Two of these sit on the 20 mm hardened tool shaft of each robot, one near each end, and limit its vertical travel, so 3,000 are needed a year. Each meets a urethane washer, 30 mm across, with up to 600 N along the shaft, and must hold there without marking the shaft, since ball tracks run along it. The fitter sets its height at assembly and may have to move it later, with one hex key from the side. The upper one runs inside a tube of 42 mm bore, so nothing on it may reach further out than that. Surroundings are dry.

A set screw would mark the tracks, so the collar clamps all round: a ring with a 1.6 mm slit, closed by one M4 screw. It is turned from 6061-T6 bar, slit and tapped; aluminium is softer than the shaft and leaves it unmarked.

It is 40 mm across, which leaves 1 mm to the tube and covers the 30 mm washer fully. At 12 mm thick there is room for the screw across the middle.

The screw lies 14.5 mm from the axis, with just over 2 mm of metal to the bore, and its head sinks in a notch, so nothing rubs in the tube. With 3 kN in the screw and friction of 0.15, the two halves hold about 1.7 kN, less what bending the ring takes. That leaves room over 600 N, but slip should be tested on an oiled shaft.

CAD program (CadQuery, mm):

```python
"""Stop collar."""

import cadquery as cq

LEAD_IN = 0.5
QUILL_D = 20
STOP_D, STOP_THICK, SLIT, CLAMP_OFFSET, CLAMP_SEAT, CLAMP_NOTCH = 40, 12, 1.6, 14.5, 5, 7.5
HUB_SQUARE = 50
CLEAR = {2: 2.2, 3: 3.4, 4: 4.5, 5: 5.5, 8: 9}


def clamp_plane(z):
    return cq.Workplane("XZ", origin=(CLAMP_OFFSET, CLAMP_SEAT, z))


def slit_clamp(body, heights, low, high):
    """Bores and slits the body, for a tangent M4 screw at each height."""
    body = (
        body.faces(">Z").workplane().hole(QUILL_D)
        .faces(">Z").edges(cq.selectors.RadiusNthSelector(0)).chamfer(LEAD_IN)
    )
    slit = cq.Workplane("XY", origin=(0, 0, low)).box(
        HUB_SQUARE, SLIT, high - low, centered=(False, True, False)
    )
    body = body.cut(slit)
    for z in heights:
        notch = (
            clamp_plane(z)
            .center(QUILL_D / 2, 0)
            .slot2D(QUILL_D + CLAMP_NOTCH, CLAMP_NOTCH)
            .extrude(-STOP_D)
        )
        clearance = clamp_plane(z).circle(CLEAR[4] / 2).extrude(CLAMP_SEAT)
        thread = clamp_plane(z).circle(2).extrude(STOP_D)
        body = body.cut(notch).cut(clearance).cut(thread)
    return body


collar = (
    cq.Workplane("XY")
    .circle(STOP_D / 2)
    .extrude(STOP_THICK)
    .edges("%CIRCLE")
    .chamfer(LEAD_IN)
)
collar = slit_clamp(collar, [STOP_THICK / 2], 0, STOP_THICK)

result = collar
```
